Design the eccentric that drives both connecting rods of a diaphragm pump from one motor shaft, with a 10 mm stroke. Lengths run from the shaft's shoulder.

The shaft is 14 mm in diameter and 30 mm long, with an M5 thread in its end. Its key is 5 mm wide and stands 9 mm from the axis.

Two 6006 bearings, 30 mm bore and 13 mm wide, share one centre. The first starts at 14 mm, and a loose ring 6 mm wide follows each. Their inner rings are 38 mm across. A counterweight at 52 mm closes the stack. A screw through it into the shaft clamps the stack, and a second M5 screw, 15 mm from the shaft's axis on the side of the bearings' centre, keeps it from turning.

The first 8 mm turn inside a 52 mm hole. Each rod pushes with up to 800 N at 1,400 rpm. Yearly need: 1,500.

A 10 mm stroke asks for a 5 mm throw. The bearing seat, 30.01 mm across, therefore lies 5 mm off the 14 mm bore, and the thin side keeps 15 − 5 − 7 = 3 mm, or 2.7 mm at the relief groove.

The keyway points to the thick side, where 10.7 mm remains above it. On the thin side only 0.7 mm would. The thread for the counterweight's second screw also has its room there.

The outer bearing sits wholly beyond the shaft's end, so the sleeve alone carries 800 N × 9.5 mm = 7.6 N·m at that point. I take steel C45, turned from bar, broached for the key and ground on the seat.

The collar is 37 mm across. It bears on the inner ring only, and clears the 52 mm hole by 26 − 18.5 − 5 = 2.5 mm. The whole part is 51.5 mm long, 0.5 mm short of the stack, so the counterweight clamps the rings and not the eccentric's end.

CAD program (CadQuery, mm):

```python
"""Eccentric. z runs along the motor shaft from the shoulder; the bearing seat is centred on the origin."""

import cadquery as cq

EDGE = 0.5
PITCH = {3: 0.5, 4: 0.7, 5: 0.8, 6: 1, 8: 1.25}
FLANGE_X = 30
SHAFT_D = 14
KEY_W = 5
KEY_TOP = 9
THROW = 5
BEARING_IN = 30
BEARING_W = 13
CRANK_PIN_D = BEARING_IN + 0.01
RING_W = 6
RING_D = 37
SEAT_X = RING_W / 2 + BEARING_W
COLLAR_W = FLANGE_X - SEAT_X
ECCENTRIC_L = COLLAR_W + 2 * (RING_W + BEARING_W) - 0.5  # short, so that the weight clamps the rings
RELIEF_D, RELIEF_W, LEAD_IN, KEYWAY_TOP = 29.4, 2, 0.8, KEY_TOP + 0.3
WEIGHT_PIN, WEIGHT_THREAD = 15, 10


def tapped(body, d, depth, pitch=None):
    """A threaded hole going down from the workplane, with its tap drill running on."""
    pitch = pitch or PITCH[d]
    return body.cboreHole(d - pitch, d, depth, depth + 2.5 * pitch)


seat = CRANK_PIN_D / 2
eccentric = (
    cq.Workplane("XZ")
    .polyline([
        (0, 0), (RING_D / 2 - EDGE, 0), (RING_D / 2, EDGE), (RING_D / 2, COLLAR_W),
        (RELIEF_D / 2, COLLAR_W), (RELIEF_D / 2, COLLAR_W + RELIEF_W), (seat, COLLAR_W + RELIEF_W),
        (seat, ECCENTRIC_L - LEAD_IN), (seat - LEAD_IN, ECCENTRIC_L), (0, ECCENTRIC_L),
    ])
    .close()
    .revolve(360, (0, 0), (0, 1))
)

shaft = cq.Workplane("XY", origin=(-THROW, 0, 0)).circle(SHAFT_D / 2).extrude(ECCENTRIC_L)
keyway = cq.Workplane("XY", origin=(-THROW, 0, 0)).box(
    KEYWAY_TOP, KEY_W, ECCENTRIC_L, centered=(False, True, False)
)  # keyway, DIN 6885
eccentric = eccentric.cut(shaft.union(keyway))

eccentric = tapped(
    eccentric.faces(">Z").workplane(origin=(WEIGHT_PIN - THROW, 0, ECCENTRIC_L)), 5, WEIGHT_THREAD
)

result = eccentric
```
